A submarine's bow has a gap between the bumper and the rounded foam deck behind it, where a drifting rope could catch. A guard on the centreline is to lead ropes from the bumper up over the nose to the hand rail.

From the bumper's axis, in mm:
- bumper: level tube, 60 across; a tab on top has an M8 thread 60 above the axis, and its front face is 4 aft;
- hand rail: level tube, 45 across, 628 aft and 270 up; the guard is welded to its top;
- deck: half-round nose of radius 192.5, centred 225.5 aft and 2.5 up; flat top at 195 up.

Small props under the guard leave a free span of up to 350 mm. Someone may step there with 500 N.

Guard and rail must come off together when a float is changed. Sea water; one a year.

A rope should meet no edge or joint on its way, so the guard is a single strip from bumper to rail. It is laser-cut from S355, 45 mm wide and 8 mm thick, about 830 mm long when flat. A rope that lies across the guard would chafe on square edges, so the outer two long ones are rounded to 2 mm, while the strip is still flat. Once welded to the rail, it is painted against the sea water.

It starts upright on the bumper and curves over the nose through 66° with an inside radius of 180 mm, which is rolled. A 24° bend brings it level, about 129 mm above the deck. A last bend of 90° turns it down onto the rail. Both sharp bends have an inside radius of 12 mm, one and a half times the thickness.

A step in the longest span gives 500 × 350 / 4 / (45 × 8² / 6) = 91 MPa, or 93 MPa with the two edges rounded.

At the bumper one countersunk M8 screw holds it, through a 9 mm hole 30 mm from the end. The screw's head lies flush, so ropes slide past, and undoing it frees the strap with the rail.

CAD program (CadQuery, mm):

```python
"""Bow strap. The origin is the middle of its lower end, on top of the bumper and 30 above the bumper's axis; x is up and y aft."""

import math
import cadquery as cq

SIDES = -1, 1
STRAP_SCREW_RISE = 30
STRAP_W = 45
STRAP_T = 8
STRAP_EDGE = 2  # radius of the two outer long edges, which ropes slide over


def polar(r, degrees):
    return cq.Vector(r * math.cos(math.radians(degrees)), r * math.sin(math.radians(degrees)))


def folds(moves, t):
    """Along the middle of a strip that starts at the origin toward +x: each point and heading. A move is a length, or (degrees to the left, inside radius)."""
    at, angle, stations = cq.Vector(), 0, [(cq.Vector(), 0)]
    for move in moves:
        if isinstance(move, tuple):
            turn = math.copysign(90, move[0])
            centre = at + polar(move[1] + t / 2, angle + turn)
            stations.append((centre - polar(move[1] + t / 2, angle + move[0] / 2 + turn), angle + move[0] / 2))
            angle += move[0]
            at = centre - polar(move[1] + t / 2, angle + turn)
        else:
            at += polar(move, angle)
        stations.append((at, angle))
    return stations


def strip(moves, t):
    """The edge view of a folded strip."""
    right, left = [
        [(at + polar(side * t / 2, angle + 90)).toTuple()[:2] for at, angle in folds(moves, t)] for side in SIDES
    ]
    outline = cq.Workplane("XY").moveTo(*left[0])
    for points, run in ((right, moves), (left[::-1], moves[::-1])):
        outline = outline.lineTo(*points[0])
        k = 0
        for move in run:
            if isinstance(move, tuple):
                outline = outline.threePointArc(points[k + 1], points[k + 2])
                k += 2
            else:
                outline = outline.lineTo(*points[k + 1])
                k += 1
    return outline.close()


STRAP_FOLDS = [55, (66, 180), 180, (24, 12), 331.9, (90, 12), 19.1]


def make_bow_strap():
    return (
        strip(STRAP_FOLDS, STRAP_T)
        .extrude(STRAP_W / 2, both=True)
        .copyWorkplane(cq.Workplane("XZ", origin=(0, -STRAP_T / 2, 0)))
        .pushPoints([(STRAP_SCREW_RISE, 0)])
        .cskHole(9, 18, 90, depth=STRAP_T)
        .edges("|X")
        .edges("<Y")
        .fillet(STRAP_EDGE)  # from the lower end it runs on round the bends, to the rail
    )


result = make_bow_strap()
```
